The lowest circuit board of a toy controller lies in a case 52.4 mm square inside, in a 1.8 mm high room between two shells that clamp on each other, with 4 mm spigots passing its corners at x, y ±24.5 from the middle, front at -y. It carries sockets with 0.5 mm square pins at 2 mm pitch: four-way at x 21.45 (y -12.4, 0, 12.4) and at x 7.3, y -21.45, two-way at x -9.3 and -2, y -21.45, and a 2 x 6 one, long side along x, at x 12, y 20.4. Five 1 mm battery leads come up from below at x -22.7, y -4 to 4, and their 11.8 x 4.5 mm plug has to follow them when the board is lowered; 20,000 a year.

Standard 1.6 mm glass-epoxy, ±0.16 mm, suits the 1.8 mm room: even a thick board does not keep the shells apart. It is etched, drilled and routed like any circuit board.

The outline is 51.8 mm square and stays 0.3 mm off the walls. The spigots place it instead: each corner is cut back to 22.4 mm from the centre lines, 0.1 mm clear of them.

The leads get a notch in the left edge, 12.5 mm wide and running in to x -21.2. With the gap at the wall it is 5 mm deep, so the plug passes end on and need not be fitted afterwards.

A 0.5 mm square pin measures 0.71 mm across its corners. The holes are 0.75 mm for the port sockets, which places these closely in their openings, and 0.8 mm for the 2 x 6 socket.

CAD program (CadQuery, mm):

```python
"""Lower board."""

import cadquery as cq

GRID = 8
WIDTH = 7 * GRID
HALF = WIDTH / 2
WALL = 1.8
BOARD_T = 1.6
SCREW_AT = 24.5
SPIGOT_D = 4
PH_PITCH = 2
PH_MOUTH = 6.25
PH_HOLE = 0.75
MOUTH_AT = 27.7
PORT_ROW = MOUTH_AT - PH_MOUTH
SIDE_PITCH = 12.4
SIDE_PORTS_Y = (-SIDE_PITCH, 0, SIDE_PITCH)
MOTOR_PORTS_X, FRONT_PORT_X = (-9.3, -2), 7.3
BOARD_HALF = 25.9
BOARD_PLAY = 0.1
STACK_PITCH, STACK_ROWS, STACK_HOLE = 2, 6, 0.8
LOWER_STACK = (12, 20.4)
CELL_SOCKET_Y = 0
LEAD_NOTCH_W, LEAD_NOTCH_TO = 12.5, -21.2


def columns(radius):
    """Cut-outs for the four corner spigots, round about each and running out past the board's edges."""
    side = HALF - WALL * 0.6 - SCREW_AT + radius
    one = (
        cq.Workplane("XY", origin=(SCREW_AT - radius, SCREW_AT - radius, 0))
        .rect(side, side, centered=False)
        .extrude(BOARD_T)
        .edges("|Z and <X and <Y")
        .fillet(radius)
    )
    four = one
    for angle in (90, 180, 270):
        four = four.union(one.rotate((0, 0, 0), (0, 0, 1), angle))
    return four


def pins(ways):
    """Offsets of a port's pins from its middle."""
    return [(i - (ways - 1) / 2) * PH_PITCH for i in range(ways)]


SIDE_PINS = [(PORT_ROW, y + d) for y in SIDE_PORTS_Y for d in pins(4)]
MOTOR_PINS = [(x + d, -PORT_ROW) for x in MOTOR_PORTS_X for d in pins(2)]
FRONT_PINS = [(FRONT_PORT_X + d, -PORT_ROW) for d in pins(4)]

lead_notch = (
    cq.Workplane("XY")
    .center(LEAD_NOTCH_TO - GRID / 2, CELL_SOCKET_Y)
    .rect(GRID, LEAD_NOTCH_W)
    .extrude(BOARD_T)
    .edges("|Z")
    .fillet(1)
)

board = (
    cq.Workplane("XY")
    .rect(2 * BOARD_HALF, 2 * BOARD_HALF)
    .extrude(BOARD_T)
    .cut(columns(SPIGOT_D / 2 + BOARD_PLAY))
    .cut(lead_notch)
)

board = (
    board.faces(">Z")
    .workplane(origin=(0, 0, 0))
    .pushPoints(SIDE_PINS + FRONT_PINS + MOTOR_PINS)
    .hole(PH_HOLE)
)

board = (
    board.faces(">Z")
    .workplane(origin=(0, 0, 0))
    .center(*LOWER_STACK)
    .rarray(STACK_PITCH, STACK_PITCH, STACK_ROWS, 2)
    .hole(STACK_HOLE)
)

result = board
```
